A rail carriage runs on a top wheel. This piece carries the wheel's outer bearing and two guide rollers. Datum: axle centre, on the face toward the wheel.

- Bearing 17 × 30 × 7, flush with that face; 380 N. A 17 mm axle passes through it.
- Two vertical 8 mm roller pins enter from below, 46 mm each way along the rail and 15 mm outboard. Roller tops are 28 mm under the axle. Together they push outboard with 420 N, centred 48 mm under the axle.
- Rail top: 25 mm under the axle, reaching 3 mm outboard.
- A flat bridge lies 27.5 mm above the axle. Its M5 holes are 16 mm outboard at ±12 mm along, and 11 mm outboard at 0.
- A bracket bears 24 mm outboard, with M4 holes at (±24.75, +14.75) and (±14, −17).
- An M6 spring screw enters from below, 25 mm along and 14 mm outboard, and needs 19 mm of thread.
- Wet greenhouse; 40 a year.

The piece needs one accurate bearing seat and threads in three directions, so I mill it from 24 mm 6061 plate, with seat and outline in one set-up. The edge holes follow in a jig, then a powder coat, with the bearing seat and all holes masked.

The foot lies 23 mm under the axle, 2 mm clear of the rail. Each roller gets a lobe 21 mm high, enough for a pin pressed 14 mm deep. Between the lobes the plate rises as a round hump, 70 mm wide, to the bridge.

The rollers try to tip the cheek off the bridge: 420 N × 75.5 mm = 31.7 N m about its outer top edge. The two outer screws stand only 7 mm from that edge, so the third, 12 mm from it, does most: about 1.6 kN, which an M5 carries. The wheel-side edge has a 6 mm radius and the other 1 mm, leaving a seat 17 mm wide. A 25 mm bore behind the bearing clears the axle.

The model, in CadQuery:

```python
"""Bogie cheek. A round hump over the axle, with a lobe for each fixed roller.

From the axle's centre on the wheel-side face: x along the rail, y up, z outboard.
"""

from math import radians, tan
import cadquery as cq

RAIL = 40
RAIL_TOP = 150
WHEEL_D = 50
AXLE_Z = RAIL_TOP + WHEEL_D / 2
CHEEK_IN, CHEEK_T, CHEEK_FOOT, CHEEK_WING, CHEEK_TOP = 17, 24, -23, -2, 27.5  # wheel-side face from the rail's middle; thickness; then three heights from the axle
CHEEK_HALF, TOWER_HALF, CHEEK_EDGES = 58, 35, (6, 1)  # edge radii: toward the wheel, toward the bracket
ROLLER_PIN_IN = 14
ROLLER_D = 24
ROLLER_Y = 46
ROLLER_X = (RAIL + ROLLER_D) / 2
BRIDGE_SCREWS = (33, 12)
BRIDGE_HEEL = 28
ARM_PIVOT_Y = -3
ARM_SPRING = 28
SPRING_X = 31
HANGER_LOW = (14, 158)
GEARHEAD_PITCH = 49.5
SHAFT_OFFSET = 10
MOTOR_Z = AXLE_Z - SHAFT_OFFSET
PITCH = {4: 0.7, 5: 0.8, 6: 1}
BEARING = {6903: (30, 7)}  # outside, width
SEAT_PRESS = 0.012
DOWN = (0, 0, -1)
NORTH = (0, 1, 0)
SOUTH = (0, -1, 0)


def drilling(at, along, d, depth, kind, sink=0, spare=3):
    """The cutter of a blind hole. kind: tap or ream; spare: pitches drilled past a blind thread."""
    r = d / 2
    if kind == "tap":
        core, deep = r - PITCH[d] / 2, depth + spare * PITCH[d]
        floor = [(r, depth), (core, depth), (core, deep)]
    else:
        core, deep = r - 0.1, depth + 1
        floor = [(r, deep), (core, deep)]  # the reamer runs on past the pin
    mouth = [(sink / 2, -1), (sink / 2, 0), (r, sink / 2 - r)] if sink else [(r, -1)]
    tip = (0, deep + core * tan(radians(31)))
    cutter = cq.Workplane("XZ").polyline([(0, -1), *mouth, *floor, tip]).close().revolve(360, (0, 0), (0, 1))
    return cutter.val().moved(cq.Location(cq.Plane(origin=at, normal=along)))


SPRING_Y = ARM_PIVOT_Y + ARM_SPRING
CHEEK_HOLES = [
    *(drilling((side * ROLLER_Y, CHEEK_FOOT, ROLLER_X - CHEEK_IN), NORTH, 8, ROLLER_PIN_IN, "ream", sink=8.6) for side in (1, -1)),
    *(drilling((side * BRIDGE_SCREWS[1], CHEEK_TOP, BRIDGE_SCREWS[0] - CHEEK_IN), SOUTH, 5, 10, "tap") for side in (1, -1)),
    drilling((0, CHEEK_TOP, BRIDGE_HEEL - CHEEK_IN), SOUTH, 5, 10, "tap", spare=2),
    *(drilling((side * GEARHEAD_PITCH / 2, MOTOR_Z + GEARHEAD_PITCH / 2 - AXLE_Z, CHEEK_T), DOWN, 4, 13, "tap") for side in (1, -1)),
    *(drilling((side * HANGER_LOW[0], HANGER_LOW[1] - AXLE_Z, CHEEK_T), DOWN, 4, 11, "tap") for side in (1, -1)),
    drilling((SPRING_Y, CHEEK_FOOT, SPRING_X - CHEEK_IN), NORTH, 6, 19, "tap"),
]

CHEEK_BORE = 25
FOOT_R, WING_R, NECK_R, TOP_R = 6.5, 12, 9, 20

part = (
    cq.Workplane("XY")
    .moveTo(FOOT_R - CHEEK_HALF, CHEEK_FOOT)
    .hLineTo(CHEEK_HALF - FOOT_R)
    .tangentArcPoint((FOOT_R, FOOT_R))
    .vLineTo(CHEEK_WING - WING_R)
    .tangentArcPoint((-WING_R, WING_R))
    .hLineTo(TOWER_HALF + NECK_R)
    .tangentArcPoint((-NECK_R, NECK_R))
    .vLineTo(CHEEK_TOP - TOP_R)
    .tangentArcPoint((-TOP_R, TOP_R))
    .hLineTo(TOP_R - TOWER_HALF)
    .tangentArcPoint((-TOP_R, -TOP_R))
    .vLineTo(CHEEK_WING + NECK_R)
    .tangentArcPoint((-NECK_R, -NECK_R))
    .hLineTo(WING_R - CHEEK_HALF)
    .tangentArcPoint((-WING_R, -WING_R))
    .vLineTo(CHEEK_FOOT + FOOT_R)
    .tangentArcPoint((FOOT_R, -FOOT_R))
    .close()
    .extrude(CHEEK_T)
)
part = part.faces("<Z").edges().fillet(CHEEK_EDGES[0])
part = part.faces(">Z").edges().fillet(CHEEK_EDGES[1])

# bearing seat with a lead-in, and the bore behind it
outside, width = BEARING[6903]
seat = outside - SEAT_PRESS
part = part.cut(
    cq.Workplane("XZ")
    .polyline([
        (0, 0),
        (seat / 2 + 0.3, 0),
        (seat / 2, 0.3),
        (seat / 2, width),
        (CHEEK_BORE / 2, width),
        (CHEEK_BORE / 2, CHEEK_T),
        (0, CHEEK_T),
    ])
    .close()
    .revolve(360, (0, 0), (0, 1))
)

for hole in CHEEK_HOLES:
    part = part.cut(hole)

result = part
```
